Each folding propeller blade needs a pivot that stays free to swing while its M4 screw is fully tightened. The blade's eye is 4.4 mm thick with an 8.2 mm bore. Above and below it lie 0.5 mm plastic washers, and a spring washer on top needs 0.7 mm of height. A hub plate below and a strap above hold the pivot in round 8 mm seats, 1.5 and 1.2 mm deep. At full speed the blade pulls outward with 1.2 kN, and the screw clamps with about 3 kN. The rotor works outdoors in dust and damp. We need 360 a year.

The screw's force must go round the blade, so this is a hard sleeve clamped between the two seats. Its length is the whole stack: 1.5 + 0.5 + 4.4 + 0.5 + 0.7 + 1.2 = 8.8 mm. The blade and its washers then keep their own space however tight the screw is.

Outside it measures 7.96 mm, which slips into the 8 mm seats and leaves the eye free to turn. The 4.2 mm bore passes the M4 screw with little play and leaves a wall of 1.9 mm. That section is 36 mm², and 29 mm² at the chamfered ends, where 3 kN of clamping gives about 105 MPa. The blade's pull is shared by both seats and adds 1,200 / 2 / 36 = 17 MPa of shear. On the eye it presses with 1,200 / (7.96 x 4.4) = 34 MPa.

Stainless 303 resists damp and turns cleanly. Each piece is drilled, turned and parted off, then faced to length. Chamfers of 0.3 mm help both ends into their seats.

The part in FreeCAD (millimetres):

```python
"""Blade bush."""

import FreeCAD as App
import Part
from FreeCAD import Vector

PIN_PLAY = 0.04
CAP_TOP = 44
BLADE_T = 4.4
HUB_T = 7
EYE_D = 8
HUB_SEAT = 1.5
STRAP_SEAT = 1.2
WASHER_T = 0.5
BOW_GAP = 0.7
BLADE_Z = CAP_TOP + HUB_T + WASHER_T + BLADE_T / 2
STRAP_Z = BLADE_Z + BLADE_T / 2 + WASHER_T + BOW_GAP

EYE_BUSH_LOW = CAP_TOP + HUB_T - HUB_SEAT
EYE_BUSH_LEN, EYE_BUSH_R, EYE_BUSH_BORE = STRAP_Z + STRAP_SEAT - EYE_BUSH_LOW, (EYE_D - PIN_PLAY) / 2, 4.2
EYE_BUSH_PROFILE = [(EYE_BUSH_R - 0.3, EYE_BUSH_LEN), (EYE_BUSH_R, EYE_BUSH_LEN - 0.3), (EYE_BUSH_R, 0.3), (EYE_BUSH_R - 0.3, 0)]
profile = [(EYE_BUSH_BORE / 2, 0), (EYE_BUSH_BORE / 2, EYE_BUSH_LEN), *EYE_BUSH_PROFILE]

points = [Vector(x, 0, z) for x, z in profile]
piece = Part.Face(Part.makePolygon(points + points[:1])).revolve(Vector(0, 0, 0), Vector(0, 0, 1), 360)

result = piece
Part.show(result)
```
